A steering gearbox with its motor, about 10 kg together, stands upright on a bearing housing. This part closes the housing and carries the gearbox.

On the steering axis the housing has a recess 200 mm across and 10 deep, with a 2 mm ledge all round and four webs, 16 wide, that reach inward to 140 mm at 45 degrees and every 90 from there. Each web has an M8 thread, on 172 mm. The gearbox is 115 mm across. Its pilot is 79.9 mm and 4 long, and it has four M10 threads on 100 mm at 0, 90, 180 and 270 degrees, facing down.

The gearbox shaft is guided by the shaft below, so the gearbox must be free to find its own centre, by up to 0.2 mm, before it is fixed. A sensor's lead leaves upward at 90 degrees through an M16 x 1.5 gland, 20 mm across flats. Peak torque is 190 N m. Rain falls on it. Quantity: ten a year.

The gearbox has to be carried firmly but not located by the housing. So the lid locates the gearbox, and floats itself.

It is a disc of 6061, milled from plate, 10 mm thick to lie flush in the recess. At 199.4 mm across it can shift 0.3 mm each way, and its 9 mm holes give the M8 screws 0.5 mm. The shaft sets the centre, then the screws are tightened. Peak torque puts 190 / (4 × 0.086) = 550 N on each screw, which clamping friction holds.

An 80 mm bore fits the gearbox's pilot. The M10 screws pass up from below, within the housing's 140 mm opening, so the gearbox is joined to the lid first.

The M16 thread sits 76 mm from the axis, where the gland clears both the gearbox and the lid's edge. The four M8 heads are sunk 4.6 mm.

The lid has no seal of its own, and rain would run in through the 0.3 mm gap round it, past the screws and under the gearbox. So sealant goes on the ledge, the webs, the gearbox's face and all eight screws, and the screws are tightened before it sets.

The part in FreeCAD (millimetres):

```python
"""Gearbox lid, its underside on z = 0."""

import math
import FreeCAD as App
import Part
from FreeCAD import Vector

LEAD_IN = 0.5
CLEAR = {3: 3.4, 4: 4.5, 5: 5.5, 6: 6.6, 8: 9, 10: 11}
LID_D, LID_FIT, LID_T, LID_PCD, SENSOR_LEAD_R = 200, 0.6, 10, 172, 76  # the lid floats: the shaft centres the gearbox before its screws are tightened
LID_RECESS = (15, 4.6)
GEAR_PILOT = 80
GEAR_PCD = 100


def circle(r, angles, z=0):
    return [Vector(r * math.cos(math.radians(a)), r * math.sin(math.radians(a)), z) for a in angles]


DIAGONALS = range(45, 360, 90)

lid = Part.makeCylinder((LID_D - LID_FIT) / 2, LID_T)

cutters = [
    Part.makeCylinder(GEAR_PILOT / 2, LID_T),
    Part.makeCone(GEAR_PILOT / 2, GEAR_PILOT / 2 + LEAD_IN, LEAD_IN, Vector(0, 0, LID_T - LEAD_IN)),
]
cutters += [Part.makeCylinder(CLEAR[10] / 2, LID_T, p) for p in circle(GEAR_PCD / 2, range(0, 360, 90))]
cutters.append(Part.makeCylinder(16 / 2, LID_T, Vector(0, SENSOR_LEAD_R, 0)))
cutters += [Part.makeCylinder(CLEAR[8] / 2, LID_T, p) for p in circle(LID_PCD / 2, DIAGONALS)]
cutters += [Part.makeCylinder(LID_RECESS[0] / 2, LID_RECESS[1], p)
            for p in circle(LID_PCD / 2, DIAGONALS, LID_T - LID_RECESS[1])]

for cutter in cutters:
    lid = lid.cut(cutter)

result = lid.removeSplitter()
Part.show(result)
```
